Right-hand door of a pair in a painted TV cabinet; 1,500 a year, heated rooms. It shuts flush in an opening 434 mm high whose side is 330 mm from the centre line. Keep 2 to 3 mm gaps all round and between the doors.

Take x from the centre line, z from mid-height, y back from the face. Two 75 x 40 x 1.5 mm butt hinges with 6.5 mm knuckles are centred at z = ±123, with pins at x = 328.75, y = -3.25. Their 3.5 x 20 screws lie at y = 8.55, at each hinge's middle and ±28 mm.

The pull covers a 50 mm radius round x = 0, z = 0. M4 screws from behind hold it at x = 18, z = ±32. A strike plate 1.2 mm thick has 3 x 12 screws at x = 33.5 and 56.5, z = 200.5. Thickness: 16 to 20 mm.

A 25 kg child may hang on the free edge. The front should show a decorative shadow line that respects the pull.

Gaps of 2.5 mm need a panel that hardly swells across its width, so this is one piece of 18 mm MDF, 326.25 x 429 mm, routed and then bored.

The child's 245 N pulls the upper hinge with 245 x 326 / 246 = 325 N, always straight out of the door's edge. The leaf pries on its rear edge, 20 mm from the pin but only 8.2 mm from the screws, so they must hold 325 x 20 / 8.2 = 793 N. Three screws share it, about 264 N each, in 2.5 mm pilots 19 mm deep, close to the middle of the thickness. Their hold in MDF must be tested.

Each hinge recess is 2 mm deep, half the knuckle less the gap. It runs through the full thickness, so the router cuts it from the face.

The shadow line is a groove 8 mm wide and 2.5 deep with rounded bottom corners. It runs 38 mm in from the edges, notches in at the corners and swings round the pull at a 75 mm radius, 21 mm clear of it. The front edges are rounded to 1.5 mm, which helps the paint to hold there.

The part in FreeCAD (millimetres):

```python
"""Right door."""

import math

import FreeCAD as App
import Part
from FreeCAD import Vector

HEIGHT = 660
LEG_H = 152
TOP_T = 22
LOWER_H, UPPER_H = 30, 22
PLAY = 0.5  # at each end of a hinge leaf
CUPBOARD_W = 660
EASE = 1.5  # radius on the front edges
FLOOR_Z, TOP_Z = LEG_H + LOWER_H, HEIGHT - TOP_T
PANEL_H = TOP_Z - FLOOR_Z
OPENING_H = PANEL_H - UPPER_H
MIDDLE_Z = FLOOR_Z + OPENING_H / 2
GAP = 2.5
DOOR_T = 18
DOOR_W, DOOR_H = CUPBOARD_W / 2 - 1.5 * GAP, OPENING_H - 2 * GAP
LINE_W, LINE_DEEP, LINE_R = 8, 2.5, 2  # the routed line
LINE_MARGIN, LINE_SWING = 38, 75
NOTCH_R, NOTCH_OUT = 33, 8  # each corner's arc is struck from outside it
HINGE_L = 75
HINGE_T = 1.5
KNUCKLE = 6.5
HINGE_HOLE_Y, HINGE_HOLE_ZS = 11.8, (-28, 0, 28)
HINGE_ZS = (-123, 123)
HINGE_Y = -KNUCKLE / 2
HINGE_SCREW_Y = HINGE_Y + HINGE_HOLE_Y
RECESS = (KNUCKLE - GAP) / 2
RECESS_L = HINGE_L + 2 * PLAY
CATCH_X = 45
CATCH_H = 13
STRIKE_T = 1.2
STRIKE_HOLES = 23
BLOCK_T = 10
CATCH_Z = TOP_Z - UPPER_H - BLOCK_T
STRIKE_SCREW_XS = [CATCH_X + k * STRIKE_HOLES / 2 for k in (1, -1)]
STRIKE_Z = CATCH_Z - CATCH_H / 2
BOSS_X = 18
BOSS_PITCH = 64
PULL_THREAD = 4
BOSSES = [(BOSS_X, s * BOSS_PITCH / 2) for s in (1, -1)]
HINGE_SCREW = (3.5, 20)
STRIKE_SCREW = (3, 12)
CLEAR = {4: 4.5, 3.5: 3.9, 3: 3.4, 2.9: 3.4}
PILOT = {4: 2.8, 3.5: 2.5, 3: 2, 2.9: 2}


def pilot_depth(screw, through):
    return screw[1] - through + 0.5


def arcs_face(arcs):
    """A face in the XZ plane, bounded by three-point arcs with straight lines between them."""
    arcs = [[Vector(x, 0, z) for x, z in arc] for arc in arcs]
    edges = []
    for arc, following in zip(arcs, arcs[1:] + arcs[:1]):
        edges.append(Part.Arc(*arc).toShape())
        edges.append(Part.LineSegment(arc[2], following[0]).toShape())
    return Part.Face(Part.Wire(edges))


def door_line():
    """The area within the middle of the routed line: notched corners, and a sweep round the pull."""
    left = GAP / 2 + LINE_MARGIN
    right = GAP / 2 + DOOR_W - LINE_MARGIN
    top = DOOR_H / 2 - LINE_MARGIN
    end = math.sqrt(NOTCH_R**2 - NOTCH_OUT**2) - NOTCH_OUT  # from the corner to the ends of its arc
    mid = NOTCH_R / math.sqrt(2) - NOTCH_OUT  # from the corner to the middle of its arc, in x and z
    swing = math.sqrt(LINE_SWING**2 - left**2)
    return arcs_face([
        [(left, -swing), (LINE_SWING, 0), (left, swing)],
        [(left, top - end), (left + mid, top - mid), (left + end, top)],
        [(right - end, top), (right - mid, top - mid), (right, top - end)],
        [(right, end - top), (right - mid, mid - top), (right - end, -top)],
        [(left + end, -top), (left + mid, mid - top), (left, end - top)],
    ])


line, edge = door_line(), GAP / 2 + DOOR_W
outer = line.makeOffset2D(LINE_W / 2).extrude(Vector(0, LINE_DEEP, 0))
inner = line.makeOffset2D(-LINE_W / 2).extrude(Vector(0, LINE_DEEP, 0))
groove = outer.cut(inner)
bottom = max(groove.Faces, key=lambda f: f.CenterOfMass.y)
groove = groove.makeFillet(LINE_R, bottom.Edges)

recesses = []
for z in HINGE_ZS:
    low, high = z - RECESS_L / 2, z + RECESS_L / 2
    slot = arcs_face([
        [(edge - RECESS, high), (edge, high + RECESS), (edge + RECESS, high)],
        [(edge + RECESS, low), (edge, low - RECESS), (edge - RECESS, low)],
    ])
    recesses.append(slot.extrude(Vector(0, DOOR_T, 0)))
hinge_pilots = [
    Part.makeCylinder(
        PILOT[HINGE_SCREW[0]] / 2,
        pilot_depth(HINGE_SCREW, HINGE_T),
        Vector(edge - RECESS, HINGE_SCREW_Y, z + k),
        Vector(-1, 0, 0),
    )
    for z in HINGE_ZS
    for k in HINGE_HOLE_ZS
]
strike_pilots = [
    Part.makeCylinder(
        PILOT[STRIKE_SCREW[0]] / 2,
        pilot_depth(STRIKE_SCREW, STRIKE_T),
        Vector(x, DOOR_T, STRIKE_Z - MIDDLE_Z),
        Vector(0, -1, 0),
    )
    for x in STRIKE_SCREW_XS
]
pull_holes = [
    Part.makeCylinder(CLEAR[PULL_THREAD] / 2, DOOR_T, Vector(x, 0, z), Vector(0, 1, 0))
    for x, z in BOSSES
]

door = Part.makeBox(DOOR_W, DOOR_T, DOOR_H, Vector(GAP / 2, 0, -DOOR_H / 2))
front = min(door.Faces, key=lambda f: f.CenterOfMass.y)
door = door.makeFillet(EASE, front.Edges)
for tool in [groove] + recesses + hinge_pilots + strike_pilots + pull_holes:
    door = door.cut(tool)

result = door
Part.show(result)
```
